Design the outer grip of a power plug, with the bend relief for its cable. A hand pulls it with up to 60 N, and the cable may be pulled as hard.

It goes over parts already joined. From the shoulder of the plug's front (y = 0, rearwards positive):
- a 24 x 17 mm spigot to y = 1.2;
- a polypropylene core, 27 x 19.6 mm to y = 8, then 23 x 17.5 at y = 14, 14.5 x 15 at y = 24 and 12.4 x 12.4 at y = 29.5;
- a 10 mm PVC-jacketed cable.

The core has blind holes, 3.2 x 5 mm, that stop 1 mm from the middle plane. Upper side, at (x, y): (-7, 10), (7, 10), (-4.8, 17.5), (6.3, 16.5). Lower side: (0, 10), (0, 16).

The front's back edge is 33.4 x 25.4 mm; don't stand proud of it. End by y = 55. Indoor use; 200,000 a year. Leave a flat place for a label.

The jacket is PVC, so flexible PVC moulded straight over it fuses to it. It can't bond to polypropylene, but it fills the six blind holes and locks there.

The grip is 31 x 23 mm, inside the front's edge all round. Four grooves on each side, 0.8 mm deep at 3 mm pitch, give fingers a hold along the pull. They stop at the flats, where a 21 x 12 mm panel is sunk 0.5 mm for the label, with a short sunken band behind it. The skin over the core stays at least 1.2 mm thick under both grooves and panel.

Behind the shoulder a round boot tapers from 15 to 13.5 mm and ends at y = 48.5. Five slits cut it down to the jacket, each crossed by two 3 mm bridges. Alternate slits are turned by 90°, so the boot bends in every direction. All faces release from a mould parted along the sides.

CAD program (FreeCAD, mm):

```python
"""C20 body."""

from math import radians, sin, tan

import FreeCAD as App
import Part
from FreeCAD import Vector

DRAFT = 0.5
CABLE_D = 10
JACKET_Y = 25
SPIGOT, SPIGOT_L = (24, 17, 2.5), 5.5
LUGS, LUG_PITCH, LUG_W, LUG_L, LUG_H = 3, 7.5, 3.5, 2, 1.3
SLEEVE = (27, SPIGOT[1] + 2 * LUG_H, 3.8)
COVER = [(1.2, *SLEEVE), (8, *SLEEVE), (14, 23, 17.5, 4.5), (24, 14.5, 15, 6), (29.5, 12.4, 12.4, 5.5)]
KEY, KEY_FLOOR = (3.2, 5, 1.2), 1  # blind holes between the poles core it out and key the body
C20_KEYS = [(-7, 10, 1), (7, 10, 1), (-4.8, 17.5, 1), (6.3, 16.5, 1), (0, 10, -1), (0, 16, -1)]  # (x, y, side)
GRIP, GRIP_L, GRIP_END, SIDE_DRAFT, EDGE = (31, 23, 4.5), 15.5, (16.5, 23, 19, 3), 2, 0.5
GROOVES, GROOVE_Y, GROOVE_PITCH, GROOVE_W, GROOVE_DEPTH = 4, 3.5, 3, 1.6, 0.8
FLAT_W, PANEL_W, PANEL_Y, PANEL_DEPTH, PANEL_RIM = 23.5, 21, 2, 0.5, 1
C20_PANELS = (12, 1.5)
SHOULDER = [(GRIP_L, 25, 23, 3), (17.5, 24.5, 23, 3.5), (23, 21.5, 22, 3.5), (29, 17.5, 20, 4)]
SHOULDER_END = (30, 13, 15, 4)
BOOT_D, BOOT_END_D, BODY_L = 15, 13.5, 48.5
SLITS, SLIT_Y, SLIT_PITCH, SLIT_W, SLIT_DRAFT, BRIDGE_W = 5, 31.5, 3.5, 1.6, 5, 3

ORIGIN, Y_AXIS, Z_AXIS = Vector(0, 0, 0), Vector(0, 1, 0), Vector(0, 0, 1)


def edges_along(shape, axis):
    """The straight edges of a box that run along an axis."""
    return [e for e in shape.Edges if e.Curve.Direction.cross(axis).Length < 1e-6]


def rounded(points, radii):
    """A closed wire through points, each corner rounded to its radius; 0 leaves it sharp."""
    corners = []
    for i, (p, r) in enumerate(zip(points, radii)):
        a = (points[i - 1] - p).normalize()
        b = (points[(i + 1) % len(points)] - p).normalize()
        half = a.getAngle(b) / 2
        if r:
            middle = p + (a + b).normalize() * (r / sin(half) - r)
            corners.append((p + a * (r / tan(half)), middle, p + b * (r / tan(half))))
        else:
            corners.append((p,))
    edges = []
    for i, corner in enumerate(corners):
        if len(corner) == 3:
            edges.append(Part.Arc(*corner).toShape())
        edges.append(Part.LineSegment(corner[-1], corners[(i + 1) % len(corners)][0]).toShape())
    return Part.Wire(edges)


def spigot():
    w, h, r = SPIGOT
    body = Part.makeBox(w, SPIGOT_L, h, Vector(-w / 2, 0, -h / 2))
    body = body.makeFillet(r, edges_along(body, Y_AXIS))
    lugs = []
    for k in range(LUGS):
        x = (k - (LUGS - 1) / 2) * LUG_PITCH
        corner = Vector(x - LUG_W / 2, SPIGOT_L - LUG_L, -SLEEVE[1] / 2)
        lugs.append(Part.makeBox(LUG_W, LUG_L, SLEEVE[1], corner))
    return body.multiFuse(lugs)


def jacket_end():
    return Part.makeCylinder(CABLE_D / 2, BODY_L - JACKET_Y, Vector(0, JACKET_Y, 0), Y_AXIS)


def body_section(y, w, h, r):
    """A section of a body or an inner cover: its sides lean in from the parting line."""
    top = w / 2 - h / 2 * tan(radians(SIDE_DRAFT))
    points = [(w / 2, 0), (top, h / 2), (-top, h / 2), (-w / 2, 0), (-top, -h / 2), (top, -h / 2)]
    return rounded([Vector(x, y, z) for x, z in points], [0, r, r, 0, r, r])


def loft(rows, ruled=False):
    """A loft through body sections."""
    return Part.makeLoft([body_section(*row) for row in rows], True, ruled, False, 8)


def key_section(x, y, z, grow):
    """A section of a key hole, grown all round."""
    w, h, r = KEY
    a, b = w / 2 + grow, h / 2 + grow
    points = [Vector(x + dx, y + dy, z) for dx, dy in [(-a, -b), (a, -b), (a, b), (-a, b)]]
    return rounded(points, [r + grow] * 4)


def hood(keys):
    """An inner cover's outside."""
    body = loft(COVER, ruled=True)
    grow = SLEEVE[1] * tan(radians(2 * DRAFT))
    for x, y, side in keys:
        floor = key_section(x, y, side * KEY_FLOOR, 0)
        mouth = key_section(x, y, side * (KEY_FLOOR + SLEEVE[1]), grow)
        body = body.cut(Part.makeLoft([floor, mouth], True, True))
    return body


def potted(keys):
    """What a body is moulded over."""
    return spigot().fuse(hood(keys)).fuse(jacket_end()).removeSplitter()


def slit():
    """A slit round the boot, down to the jacket, less the two bridges that cross it."""
    inner, outer = CABLE_D / 4, BOOT_D / 2
    tip = SLIT_W / 2 - (outer - inner) * tan(radians(SLIT_DRAFT))
    points = [(inner, -tip), (outer, -SLIT_W / 2), (outer, SLIT_W / 2), (inner, tip), (inner, -tip)]
    profile = Part.Face(Part.makePolygon([Vector(x, y, 0) for x, y in points]))
    bridges = Part.makeBox(BRIDGE_W, 2 * SLIT_W, 2 * BOOT_D, Vector(-BRIDGE_W / 2, -SLIT_W, -BOOT_D))
    return profile.revolve(ORIGIN, Y_AXIS, 360).cut(bridges)


def make_body(keys, panel_l, band_l):
    w, h, r = GRIP
    groove = [(-GROOVE_W / 2, 0), (-GROOVE_W / 4, GROOVE_DEPTH), (GROOVE_W / 4, GROOVE_DEPTH), (GROOVE_W / 2, 0)]
    grooves = [(GROOVE_Y + k * GROOVE_PITCH + dy, depth) for k in range(GROOVES) for dy, depth in groove]
    ribs = [(0, EDGE), (EDGE, 0), *grooves, (GRIP_L - EDGE, 0), (GRIP_L, EDGE)]
    body = loft([*((y, w - 2 * d, h - 2 * d, r - d) for y, d in ribs), GRIP_END], ruled=True)

    # the grooves stop at the flats
    flats = Part.Face(body_section(EDGE, FLAT_W, h, EDGE)).extrude(Vector(0, GRIP_L - EDGE, 0))
    body = body.fuse(flats).removeSplitter()
    body = body.fuse(loft(SHOULDER)).fuse(loft([SHOULDER[-1], SHOULDER_END])).removeSplitter()

    band_y = PANEL_Y + panel_l + PANEL_RIM
    floor_z = h / 2 - PANEL_DEPTH
    end_x = PANEL_W / 2 - band_l
    band = Part.makeBox(2 * end_x, band_l, 2 * PANEL_DEPTH, Vector(-end_x, band_y, floor_z))
    band = band.multiFuse(
        [Part.makeCylinder(band_l, 2 * PANEL_DEPTH, Vector(x, band_y, floor_z), Z_AXIS, 180) for x in (-end_x, end_x)]
    ).removeSplitter()
    panel = Part.makeBox(PANEL_W, panel_l, 2 * PANEL_DEPTH, Vector(-PANEL_W / 2, PANEL_Y, floor_z))
    panel = panel.makeFillet(EDGE, edges_along(panel, Z_AXIS))
    for recess in (band, panel):
        body = body.cut(recess).cut(recess.mirror(ORIGIN, Z_AXIS))

    boot_y = SHOULDER[-1][0]
    boot = Part.makeCone(BOOT_D / 2, BOOT_END_D / 2, BODY_L - boot_y, Vector(0, boot_y, 0), Y_AXIS)
    boot = boot.makeFillet(EDGE, [e for e in boot.Edges if e.BoundBox.YMin > BODY_L - EDGE])
    body = body.fuse(boot).removeSplitter()
    for k in range(SLITS):
        body = body.cut(slit().rotated(ORIGIN, Y_AXIS, 90 * k).translated(Vector(0, SLIT_Y + k * SLIT_PITCH, 0)))
    return body.cut(potted(keys)).removeSplitter()


result = make_body(C20_KEYS, *C20_PANELS)
Part.show(result)
```
